Cover for the lift-out dust bin of a robot vacuum; the user lifts the bin by it (80 g full, balanced at y = -29), then takes it off to empty. 200,000 a year.

Datum: robot's centre, top of the bin's rim; y forward, mm.
- Rim: sides x = ±78, front y = 18 with 25 mm corner cuts, rear radius 86, corners 8, wall 1.2.
- Lugs on both sides at y = -27 to -15 stand out 1.2; undersides 11.6 below the rim.
- The robot's lid has ribs at x = ±32 that hold the bin down; their edges are 1.2 above the rim.
- Surrounding well: radius 91. Within it the closed lid's stiffening rim, inner radius 89.6, reaches down to 0.4 below the bin's rim.
- Filter: radius 32 about (0, -45), top 10.5 below the rim. Its tab reaches x = 39 at y = -51 to -39, top 11.5 below.

The cover has to snap on and off for years, so I mould it in polypropylene, which bends without cracking.

The plate is 1.2 mm thick, so the lid's ribs just meet it. A skirt 2.8 mm deep centres it inside the rim with 0.3 mm to spare.

Two hooks, 10 mm wide and 1.3 mm thick, reach down outside the bin and bite about 0.6 mm under its lugs. To pass a lug each bends 0.75 mm over 11.8 mm: 1.5 x 1.3 x 0.75 / 11.8² = 1 % strain. They hang from side tabs that give a thumb something to push. Windows in the tabs let the mould form the barbs without slides.

For lifting there are two finger wells, 20 x 28 mm and 11 mm deep, centred on y = -29 so that the bin comes out level. They lie outside the ribs and stop just above the filter's tab.

CAD program (FreeCAD, mm):

```python
"""Bin cover. Heights count from the floor; the top of the bin's rim is at z = 53.8."""

import math
import FreeCAD as App
import Part
from FreeCAD import Vector

DRAFT, RIB_DRAFT, SHUT_DRAFT = 1.0, 0.6, 3.0
LEAD = 0.3  # lead-in chamfer
BODY_R = 112.5
WELL_Z = 31.5
BIN_R, BIN_FRONT, BIN_SIDE, BIN_CHAMFER, BIN_WALL, BIN_TOP = 86, 18, 78, 25, 1.2, 53.8
HOOK_Y = -21
HOOK_W = 10
HOOK_Z = 42
GRIP_X, GRIP_Y, GRIP_W, GRIP_L, GRIP_DEPTH = 36, -29, 20, 28, 11  # finger wells, level with the bin's centre of mass


def pad(x0, x1, y0, y1, start, end, draft, corner=0.0):
    """Extends a panel from one height to another; it narrows by the draft on the way."""
    x0, x1 = sorted((x0, x1))
    inset = abs(end - start) * math.tan(math.radians(draft))
    wide = panel(x0, x1, y0, y1, start, corner)
    narrow = panel(x0 + inset, x1 - inset, y0 + inset, y1 - inset, end, max(corner - inset, 0))
    return Part.makeLoft([wide, narrow], True, True)


def panel(x0, x1, y0, y1, z, corner=0.0):
    """A rectangle between its edges."""
    if not corner:
        points = [Vector(x0, y0, z), Vector(x1, y0, z), Vector(x1, y1, z), Vector(x0, y1, z)]
        return Part.makePolygon(points + points[:1])
    up = Vector(0, 0, 1)
    arcs = [
        Part.makeCircle(corner, Vector(x1 - corner, y1 - corner, z), up, 0, 90),
        Part.makeCircle(corner, Vector(x0 + corner, y1 - corner, z), up, 90, 180),
        Part.makeCircle(corner, Vector(x0 + corner, y0 + corner, z), up, 180, 270),
        Part.makeCircle(corner, Vector(x1 - corner, y0 + corner, z), up, 270, 360),
    ]
    edges = []
    for arc, following in zip(arcs, arcs[1:] + arcs[:1]):
        edges += [arc, Part.makeLine(arc.Vertexes[-1].Point, following.Vertexes[0].Point)]
    return Part.Wire(edges)


def bin_outline(bottom, top, grow=0.0):
    """A plate in the outline of the bin, between two heights."""
    side, front, cut = BIN_SIDE + grow, BIN_FRONT + grow, BIN_CHAMFER + 0.6 * grow
    points = [(-side, -BODY_R), (side, -BODY_R), (side, front - cut), (side - cut, front), (cut - side, front), (-side, front - cut)]
    outline = Part.makePolygon([Vector(x, y, bottom) for x, y in points + points[:1]])
    plate = Part.Face(outline).extrude(Vector(0, 0, top - bottom))
    plate = plate.common(Part.makeCylinder(BIN_R + grow, top - bottom, Vector(0, 0, bottom)))
    upright = [e for e in plate.Edges if e.BoundBox.ZLength > 0.5]
    return plate.makeFillet(8 + grow, upright)


def hook_windows():
    """Where the cavity reaches through the cover's tabs to form the barbs; they open over the outer edge of the bin's rim, not into the bin."""
    return [
        pad(s * (BIN_SIDE - 0.4), s * (BIN_SIDE + 2.1), HOOK_Y - HOOK_W / 2 - 0.8, HOOK_Y + HOOK_W / 2 + 0.8, BIN_TOP + BIN_WALL, HOOK_Z, SHUT_DRAFT)
        for s in (-1, 1)
    ]


hook = [(1, BIN_TOP), (3.4, BIN_TOP), (2.6, HOOK_Z - 2.5), (1.5, HOOK_Z - 2.5), (0.45, HOOK_Z - 0.5), (0.45, HOOK_Z), (1, HOOK_Z)]

cover = bin_outline(BIN_TOP, BIN_TOP + BIN_WALL)
lip = bin_outline(BIN_TOP - 2.8, BIN_TOP, -BIN_WALL - 0.3)
lip = lip.makeChamfer(LEAD, [e for e in lip.Edges if e.BoundBox.ZMax < BIN_TOP - 2.7])
lip = lip.cut(bin_outline(BIN_TOP - 2.8, BIN_TOP, -2 * BIN_WALL - 0.3))
cover = cover.fuse(lip)

# two hooks; once the bin is out, a thumb under its tab swings one free
tabs = Part.Face(panel(-BIN_SIDE - 6, BIN_SIDE + 6, HOOK_Y - HOOK_W, HOOK_Y + HOOK_W, BIN_TOP, 2))
cover = cover.fuse(tabs.extrude(Vector(0, 0, BIN_WALL))).removeSplitter()
rib = pad(-BODY_R, BODY_R, HOOK_Y - HOOK_W / 2, HOOK_Y + HOOK_W / 2, BIN_TOP, WELL_Z, RIB_DRAFT)
for s in (-1, 1):
    profile = Part.makePolygon([Vector(s * (BIN_SIDE + x), HOOK_Y - HOOK_W, z) for x, z in hook + hook[:1]])
    cover = cover.fuse(Part.Face(profile).extrude(Vector(0, 2 * HOOK_W, 0)).common(rib))
cover = cover.removeSplitter()
for window in hook_windows():
    cover = cover.cut(window)

# two finger wells, by which the bin is lifted out level
for s in (-1, 1):
    outer, inner = [
        pad(
            s * (GRIP_X - grow), s * (GRIP_X + GRIP_W + grow),
            GRIP_Y - GRIP_L / 2 - grow, GRIP_Y + GRIP_L / 2 + grow,
            BIN_TOP + BIN_WALL - grow, BIN_TOP + BIN_WALL - GRIP_DEPTH - grow,
            DRAFT, 5 + grow,
        )
        for grow in (BIN_WALL, 0)
    ]
    cover = cover.fuse(outer).cut(inner)

result = cover.removeSplitter()
Part.show(result)
```
